This piece closes the outer end of a pool robot's foam roller and joins it to belt and track. From the end of the roller's ASA tube (62 mm outside, 57 mm bore, with a notch 6 mm wide and 6 mm deep), a 9 mm wide, 5 mm pitch round-tooth belt is centred 11.3 mm outward and needs 28 teeth, and an ASA track drum with a hexagonal socket of 22.1 mm across flats starts at 17.3 mm. An 8 mm fixed axle passes through without touching, torque reaches 5.8 N m, the foam must not creep into the belt, and we need 80,000 a year, running wet.

One moulding does all three jobs, and ASA bonds to the ASA tube and drum. A spigot 12 mm long is cemented into the tube, and a 5.9 mm key enters the notch. If the cement failed, 5.8 N m at about 29.5 mm would press the key with 197 N, some 19 MPa, which ASA stands.

A 74 mm flange, 2.9 mm thick, keeps the foam away from the belt. The toothed rim is 14.4 mm wide, so the 9 mm belt can wander a little. It has its full size under the belt's middle, because draft makes it taper.

The hexagon is 22 mm across flats and 10 mm long, with an 18 mm bore. Its 2 mm wall sees about 5 MPa in shear at full torque. The inside is hollow throughout: it clears the axle, and leaves 2 mm under the tooth grooves. The mould parts in the middle of the flange.

CAD program (build123d, mm):

```python
"""Roller pulley. z runs outward along the axle from the robot's middle; the roller tube ends at z = 160.7."""

import math
from build123d import *

DRAFT, FINE = 1, 0.6  # degrees: on walls; on ribs, bosses and bores
CUT = Mode.SUBTRACT
TUBE_D, TUBE_WALL, TUBE_X = 62, 2.5, (8.7, 160.7)
KEY_W, KEY_DEEP = 6, 6  # notch in the tube and key on the pulley
SPIGOT = 12
FLANGE_D, FLANGE_T = 74, 2.9
DRUM_X = (178, 196.8)
HEX_AF, HEX_LONG = 22, 10  # coupling of pulley and drum
BELT_PITCH = 5
BELT_X = (167.5, 176.5)
BELT_LAND = 0.57
ROLLER_TEETH = 28


def lean(height, angle=DRAFT):
    return abs(height) * math.tan(math.radians(angle))


def polar(r, angle):
    return r * math.cos(math.radians(angle)), r * math.sin(math.radians(angle))


def rect(x0, x1, y0, y1, r=0):
    with BuildSketch() as sketch:
        with Locations(((x0 + x1) / 2, (y0 + y1) / 2)):
            Rectangle(abs(x1 - x0), abs(y1 - y0))
        if r:
            fillet(sketch.vertices(), r)
    return sketch.sketch


def polygon(*points):
    face = Face(Wire.make_polygon(points))
    return face if face.normal_at().Z > 0 else Face(Wire.make_polygon(points[::-1]))


def prism(outline, z0, z1, angle=DRAFT, on=Plane.XY):
    """The outline, drawn at z0 and raised to z1. Its walls lean in by the angle, or out if that is negative."""
    solid = Solid.extrude(Pos(0, 0, z0) * outline.faces()[0], (0, 0, z1 - z0))
    if angle:
        walls = [f for f in solid.faces() if abs(f.normal_at().Z) < 0.01]
        solid = solid.draft(walls, Plane((0, 0, z0), z_dir=(0, 0, z1 - z0)), angle)
    return on.location * solid


def post(d, z0, z1, angle=FINE, at=(0, 0), on=Plane.XY):
    """A boss or core pin, d across at z0, that narrows toward z1 by the angle."""
    foot, high = Plane((*at, z0), z_dir=(0, 0, z1 - z0)), abs(z1 - z0)
    return on.location * (Solid.make_cone(d / 2, d / 2 - lean(high, angle), high, foot) if angle else Solid.make_cylinder(d / 2, high, foot))


def spun(*points):
    """The profile (r, z), revolved about z."""
    return Solid.revolve(Face(Wire.make_polygon([(r, 0, z) for r, z in points])), 360, Axis.Z)


def pitch_radius(teeth):
    return teeth * BELT_PITCH / (2 * math.pi)


def flange(z0):
    with BuildPart() as disc:
        add(post(FLANGE_D, z0, z0 + FLANGE_T, 0))
        fillet(disc.edges().filter_by(GeomType.CIRCLE), 1.2)
    return disc.part


def spigot(z0, way):
    """The ring that is cemented into the roller tube, with its lead-in"""
    r, tip, slope = TUBE_D / 2 - TUBE_WALL - 0.03, z0 + way * SPIGOT, lean(SPIGOT, FINE)
    return spun((r, z0), (r - slope, tip - way * 0.6), (r - slope - 0.6, tip), (r - 2.4 + slope, tip), (r - 2.4, z0))


def toothed(teeth, z0, z1):
    """A pulley's rim for the round-tooth 5 mm belt. It has its full size under the middle of the belt."""
    r = pitch_radius(teeth) - BELT_LAND + lean(sum(BELT_X) / 2 - z0, FINE)
    with BuildSketch() as groove:
        with BuildLine():
            ThreePointArc((-1.2, -1.52), (-2.2, 0), (-1.2, 1.52))
            Polyline((-1.2, 1.52), (0.6, 2.05), (0.6, -2.05), (-1.2, -1.52))
        make_face()
    with BuildPart() as rim:
        add(post(2 * r, z0, z1))
        with PolarLocations(r, teeth):
            add(prism(groove.sketch, z0, z1, -FINE), mode=CUT)
    return rim.part


def hexagon(across):
    return polygon(*[polar(across / math.sqrt(3), 60 * k) for k in range(6)])


face, end = TUBE_X[1], DRUM_X[0] + HEX_LONG
with BuildPart() as pulley:
    add(flange(face))
    add(spigot(face, -1))
    key = prism(rect(0.05 - KEY_W / 2, KEY_W / 2 - 0.05, TUBE_D / 2 - 3.4, TUBE_D / 2), face, face - KEY_DEEP + 1.5)
    add(key & post(TUBE_D - 0.4, face, face - KEY_DEEP))
    add(toothed(ROLLER_TEETH, face + FLANGE_T, DRUM_X[0]))
    add(prism(hexagon(HEX_AF), DRUM_X[0], end))
    chamfer(pulley.faces().sort_by(Axis.Z)[-1].edges(), 0.6)
    add(post(35, face, DRUM_X[0] - 2.5), mode=CUT)
    add(post(HEX_AF - 4, DRUM_X[0] - 2.5, end), mode=CUT)

result = pulley.part
```
